- Stiffens a thin yacht deck under the mast and gives threads to the fittings above it.
- Datum: the mast's axis at the deck's underside; x aft, y to starboard.
- Deck: ABS, 1.2 mm, flat underneath to about 81 mm each side at x = -15, widening to about 84.5 mm at x = 23.
- Mast foot: M2 screws at x = ±10 on the centreline.
- Shroud plates: M2 screws at x = -1 and 17, y = ±74.8.
- The M2 threads are knurled brass inserts, 4 mm long, melted into 3 mm holes.
- A plywood frame stands athwart under the mast; its head, 4 thick and 130 wide and centred on x = 0, reaches up to the deck.
- A keel fitting comes through the deck from x = 28 aft.
- The windward shroud plate pulls up with 44 N while the mast pushes down with as much.
- Damp, inside the hull; one needed a year.

The deck is ABS, so the beam is ABS too: solvent cement then joins them over the whole face. It is laser-cut from 4 mm sheet, which is also the length of the inserts.

It runs from 15 mm ahead of the mast to 23 mm behind it. That takes in all six screws and stays 5 mm clear of the keel fitting. Across the boat it spans the flat of the deck, about 165 mm, so the shroud plates and the mast share one piece.

A mortise of 4.2 x 130.2 mm takes the frame's head. Glued there, the frame takes the shrouds' pull, so it doesn't have to peel the thin deck. At least 6 mm of sheet remains between the mortise and any insert hole. The corners are rounded to 2 mm.

The part in CadQuery (millimetres):

```python
"""Mast beam. x runs aft from the stem head, with the mast's axis at x = 385; z = 0 is the beam's underside, and its top at z = 4 lies against the deck."""

import cadquery as cq

LENGTH = 914
SHEET_ABS, PLY = 4, 4
STATIONS = [
    (0, 22, 4.5, 54, 0.9, 0.92, 0.85), (15, 17, 9.5, 64, 0.8, 0.88, 0.7), (50, 8, 21, 74, 0.78, 0.8, 0.52),
    (100, 0, 35, 80, 0.8, 0.75, 0.47), (200, 0, 60, 89, 0.88, 0.75, 0.5), (300, 0, 82, 95, 0.92, 0.75, 0.56),
    (400, 0, 95.5, 99, 0.94, 0.75, 0.6), (500, 0, 98.5, 98, 0.94, 0.75, 0.62), (600, 0, 94, 92, 0.94, 0.75, 0.62),
    (700, 0, 85, 81, 0.94, 0.75, 0.64), (810, 0, 72, 62, 0.93, 0.75, 0.66), (LENGTH, -8, 57, 40, 0.92, 0.75, 0.68),
]
SHOULDER = (11, 30, 10)
MAST_X = 385
TAB_PLAY = 0.2
FRAME_HEAD_WIDTH = 130
BEAM_INSET = 12
BEAMS = {"mast": (370, 408)}  # from x to x
CHAIN_X = 393
CHAIN_Y = 80
CHAIN_SCREWS = [(-9, 5.2), (9, 5.2)]
FOOT_SCREW_AT = 10
M2_INSERT = 3
CORNER_R = 2

DECK_INSERTS = [
    *[(MAST_X + side * FOOT_SCREW_AT, 0) for side in (-1, 1)],
    *[(CHAIN_X - side * x, side * (CHAIN_Y - y)) for side in (-1, 1) for x, y in CHAIN_SCREWS],
]


def deck_plan(side, stem, transom):
    """The line of the sheer, drawn in from the sides and from both ends."""
    (x0, _, b0, *_), (x1, _, b1, *_), (x2, _, b2, *_), (x3, _, b3, *_) = STATIONS[0], STATIONS[2], STATIONS[-2], STATIONS[-1]
    points = [(stem, b0 + stem * (b1 - b0) / (x1 - x0) - side), *[(x, beam - side) for x, _, beam, *_ in STATIONS[3:-1]], (x3 - transom, b3 + transom * (b2 - b3) / (x3 - x2) - side)]
    return cq.Edge.makeSpline([cq.Vector(x, y, 0) for x, y in points])


def corner_at(sheer, centre_x):
    """Where a corner arc centred at centre_x touches the sheer, as a fraction of its length, and the y of the arc's centre."""
    low, high = 0.0, 1.0
    for _ in range(50):
        at = (low + high) / 2
        if sheer.positionAt(at).x + CORNER_R * sheer.tangentAt(at).y < centre_x:
            low = at
        else:
            high = at
    return at, sheer.positionAt(at).y - CORNER_R * sheer.tangentAt(at).x


fore, aft = BEAMS["mast"]
sheer = deck_plan(BEAM_INSET, *SHOULDER[1:])
fore_at, fore_y = corner_at(sheer, fore + CORNER_R)
aft_at, aft_y = corner_at(sheer, aft - CORNER_R)

# Half of the outline, from the centreline to the sheer
ends = cq.Wire.makePolygon([cq.Vector(x, y, 0) for x, y in ((fore, fore_y), (fore, 0), (aft, 0), (aft, aft_y))])
outline = cq.Wire.assembleEdges([
    *ends.Edges(),
    cq.Edge.makeTangentArc(cq.Vector(aft, aft_y, 0), cq.Vector(0, 1, 0), sheer.positionAt(aft_at)),
    sheer.trim(sheer.paramAt(fore_at), sheer.paramAt(aft_at)),
    cq.Edge.makeTangentArc(cq.Vector(fore, fore_y, 0), cq.Vector(0, 1, 0), sheer.positionAt(fore_at)),
])

result = (
    cq.Workplane("XY")
    .newObject([outline])
    .toPending()
    .extrude(SHEET_ABS)
    .mirror("XZ", union=True)
    .pushPoints(DECK_INSERTS)
    .circle(M2_INSERT / 2)
    .cutBlind(SHEET_ABS)
    # The head of the mast frame is glued into this mortise, and takes the pull of the shrouds
    .pushPoints([(MAST_X, 0)])
    .rect(PLY + TAB_PLAY, FRAME_HEAD_WIDTH + TAB_PLAY)
    .cutBlind(SHEET_ABS)
)
```
